Two AA cells in a child's remote need a door that opens only with a tool and leaves no loose fastener, 100,000 a year. It lies flush in a recess 1.6 mm deep and 35.4 mm wide that runs 33.2 mm each way from the bay's middle, with a tongue 9.4 mm wide running on to 40.4 mm at one end, where a boss with a pilot for a 2.3 mm screw stands 36 mm out and 3.5 mm deep. At the other end two pockets, 10.6 mm wide and 6.75 mm either side of the middle, reach 3.3 mm in behind the recess's ledge, and the cells, up to 14.5 mm across at 15 mm pitch, have their centres 9 mm above the door's outer face.

One screw is the least that needs a tool, so the other end is held by shape: the door tilts in and swings shut. It is a single ABS moulding, 1.55 mm thick, with 0.2 mm of play round its edge.

- Two square hooks, 10 mm wide, reach 3 mm past the plate's edge, behind the ledge. That depth keeps them engaged when the door is pried at a corner.
- Three ribs run lengthwise, one between the cells and one at each side. They use the spaces that round cells leave, 5.5 and 4.4 mm above the outer face, and stiffen the thin plate without making the remote thicker.
- On the tongue, a cup sinks the screw's head 2 mm. The hole below it is only 2 mm wide, so a waisted 2.3 mm screw turns freely but its thread can't fall back out.
- Three shallow grooves near the screw give a fingernail some grip.

The model, in CadQuery:

```python
"""Remote door."""

import cadquery as cq

DRAFT = 0.6
HEAD_SINK = 2
PAN_T = 1.6
CELL_PITCH = 15
DOOR_LAP = 2.5
DOOR_Y = 33
DOOR_SCREW_Y = 36
DOOR_HOOK, HOOK_W, HOOK_TOP, DOOR_RIB_Y, DOOR_RIBS = 3, 10, 3.1, 24.4, (5.5, 4.4)  # square hooks; ribs between and beside the cells
CUP_D = 7.4
CUP_TOP = HEAD_SINK + 1.5
WAIST_D = 1.7
RIB_T = 1.2


def cell_places(count):
    return [(k - (count - 1) / 2) * CELL_PITCH for k in range(count)]


def hook_places(count):
    return [s * (count - 1) * CELL_PITCH * 0.45 for s in (1, -1)]


count = 2

tip, under, edge = -DOOR_Y - DOOR_HOOK, PAN_T + 0.1, count * CELL_PITCH / 2 - 0.9
hook = [(-DOOR_Y + 2.2, 1), (-DOOR_Y + 2.2, HOOK_TOP), (tip, HOOK_TOP), (tip, under + 0.4), (tip + 0.4, under), (-DOOR_Y, under), (-DOOR_Y, 1)]
ribs = [(x, DOOR_RIBS[0]) for x in cell_places(count - 1)] + [(x, DOOR_RIBS[1]) for x in (edge, -edge)]

tab = (
    cq.Workplane("XY")
    .box(9, DOOR_SCREW_Y + 4.2, PAN_T - 0.05, centered=(True, False, False))
    .edges("|Z and >Y")
    .fillet(3)
)
lid = (
    cq.Workplane("XY")
    .box(count * CELL_PITCH + 2 * DOOR_LAP, 2 * DOOR_Y, PAN_T - 0.05, centered=(True, True, False))
    .edges("|Z")
    .fillet(1.5)
    .union(tab)
)

for c in hook_places(count):
    lid = lid.union(cq.Workplane("YZ").workplane(offset=c - HOOK_W / 2).polyline(hook).close().extrude(HOOK_W))

for x, top in ribs:
    lid = lid.union(cq.Workplane("XY", origin=(x, 0, 1)).rect(RIB_T, 2 * DOOR_RIB_Y).extrude(top - 1, taper=DRAFT))

lid = lid.union(cq.Workplane("XY", origin=(0, DOOR_SCREW_Y, 1)).circle(CUP_D / 2).extrude(CUP_TOP - 1, taper=1))

# the thread cannot fall back through
lid = lid.cut(cq.Workplane("XY", origin=(0, DOOR_SCREW_Y, -1)).circle(4.9 / 2).extrude(HEAD_SINK + 1, taper=1))
lid = lid.cut(cq.Workplane("XY", origin=(0, DOOR_SCREW_Y, 1)).circle((WAIST_D + 0.3) / 2).extrude(4))

grooves = (
    cq.Workplane("XY", origin=(0, 0, -1))
    .pushPoints([(0, y + 0.6) for y in (20, 23, 26)])
    .rect(14, 1.2)
    .extrude(1.4)
)
lid = lid.cut(grooves)

result = lid
```
